M2 socket cap screws (ISO 4762, head at most 3.98 mm) are held by suction at the end of this part, then driven by a bit that turns inside it. On reaching the work, the part must stop on the face and give way while the bit goes on into a counterbore.

Heights run up from its tip at rest, z = 0.
- Bit: tip at z = 0.5; 2 mm thick up to 30.5, widening to 4 mm at 32.5 and above.
- Guide bore: 6 mm, from z = 14 to 24, opening there into a 7.8 mm chamber with a flat shoulder.
- A bush closes the chamber at z = 44 and must end the travel after 4 mm.
- Return spring: 6.4 mm inside, 7.4 outside, lower end at z = 26. It gives 2.9 N at rest.
- The vacuum, 0.85 bar, enters the chamber at z = 28 and must not lift the part.

We need 60 a year.

The mouth is the size that matters: 4.05 mm, reamed, leaves the largest head 0.07 mm of play, so the screw hangs straight and little air leaks past. A 0.3 mm lead-in helps the head enter.

From z = 20 up, the bore widens to 4.4 mm. Higher up, the bit grows to 4 mm and has to turn freely. A 2 mm hole drilled across at z = 28 lets the vacuum in through both walls.

Outside, 5.95 mm slides in the 6 mm guide. A collar of 7.5 mm from z = 24 to 26 rests on the shoulder and carries the spring. The length of 40 mm makes the top meet the bush after exactly 4 mm.

Suction on the full section lifts with 27.8 mm² x 0.085 MPa = 2.4 N, less than the spring's 2.9 N, so the sleeve stays out.

It is turned from 303 stainless; above the lead-in, the thinnest wall is just under 0.8 mm.

The part in FreeCAD (millimetres):

```python
"""Nozzle sleeve. Sucks up an ISO 4762 M2 screw, whose head is 3.98 at most. It stops on the work and slides back, while the bit drives on into a counterbore."""

import FreeCAD as App
import Part
from FreeCAD import Vector

RIGHT = Vector(1, 0, 0)
UP = Vector(0, 0, 1)
LEAD_IN = 0.3
NOZZLE_STEPS = ((9, 20), (13, 37), (12, 56))
NOZZLE_PORT = 28
NOZZLE_GUIDE = 6
BUSH = (4.05, 8.03, 12)
SLEEVE_D, SLEEVE_COLLAR, SLEEVE_COLLAR_Z, SLEEVE_TRAVEL = NOZZLE_GUIDE - 0.05, 7.5, (24, 26), 4
MOUTH_D, MOUTH_L, SLEEVE_BORE, SLEEVE_PORT = 4.05, 20, 4.4, 2
BUSH_Z = NOZZLE_STEPS[-1][1] - BUSH[2]
SLEEVE_L = BUSH_Z - SLEEVE_TRAVEL


def rod(d, start, way, length):
    return Part.makeCylinder(d / 2, length, start, way)


def disc(d, z0, z1):
    return rod(d, Vector(0, 0, z0), UP, z1 - z0)


def seat(d, depth):
    """A round seat that goes up from z = 0, with a lead-in."""
    lead_in = Part.makeCone(d / 2 + LEAD_IN, d / 2, LEAD_IN)
    return lead_in.fuse(disc(d, LEAD_IN, depth))


sleeve = disc(SLEEVE_D, 0, SLEEVE_L)
sleeve = sleeve.fuse(disc(SLEEVE_COLLAR, *SLEEVE_COLLAR_Z)).removeSplitter()
sleeve = sleeve.cut(seat(MOUTH_D, MOUTH_L))
sleeve = sleeve.cut(disc(SLEEVE_BORE, MOUTH_L, SLEEVE_L))
sleeve = sleeve.cut(rod(SLEEVE_PORT, Vector(-SLEEVE_D, 0, NOZZLE_PORT), RIGHT, 2 * SLEEVE_D))

result = sleeve.removeSplitter()
Part.show(result)
```
